Between a breaker's arc chute and its switching mechanism stands a barrier that must hold back arc and hot gas, yet let the contact arm swing through it. Heights are from the panel: the live conductor below ends at 20.5 mm, a 1.5 mm thick lid meets the barrier's rear at 51 mm, and the chute's side walls, 23 mm apart and 1 mm thick, have upright slots of 1.6 x 16.1 mm centred at 36 mm. The arm is 5 mm thick and its upper edge normally rises to 46.6 mm at the barrier, but a 25 kA short circuit can throw it further and it must then be caught; with one barrier a pole, three poles and 100,000 breakers, 300,000 are made a year.

The arm needs a way through, and every extra millimetre of it lets gas into the mechanism. The slot is 6.6 mm wide, 0.8 clear on each side of the arm. It is open at the bottom, so the barrier can pass down over the arm.

The slot ends at 48 mm. In normal opening the arm stops 1.4 below that; an arm thrown further meets the slot's end, above which 3.75 mm of material remains. Whether this stands the blow is to be tested.

Vulcanised fibre suits both duties: it is tough, and it insulates and gives off cooling gas in an arc. At 1.5 mm thick it is die cut flat in one stroke.

The plate fills the 23 mm between the side walls. It starts 0.2 above the conductor and ends level with the lid's top, so the corner there is shut. A tab on each side, 16 high and 1 long, sits in the side walls' slots and needs no fastener.

The part in OpenSCAD (millimetres):

```openscad
// Arc barrier.

$fn = 96;

PLAY = 0.2;
FOLD_TOP = 20.5;
ARM_T = 5;
PLATE_W = 23;
CHEEK_T = 1;
TAB_L = 8;
FIBRE_T = 1.5;
LID_Z = 51;
WALL_TAB_Z = 36;

module rounded_rect(size, r) {
    offset(r = r) offset(delta = -r) square(size, center = true);
}

// A fibre wall between the cheeks, with a tab in each.
module chute_wall(start, end, tab, tab_l) {
    translate([0, (start + end) / 2])
        rounded_rect([PLATE_W, end - start], 0.5);
    translate([0, tab])
        square([PLATE_W + 2 * CHEEK_T, tab_l], center = true);
}

module barrier() {
    rotate([90, 0, 0])
        linear_extrude(height = FIBRE_T, center = true)
            difference() {
                chute_wall(FOLD_TOP + PLAY, LID_Z + FIBRE_T / 2, WALL_TAB_Z, 2 * TAB_L);
                rounded_rect([ARM_T + 1.6, 2 * (LID_Z - 3)], 0.5);
            }
}

barrier();
```
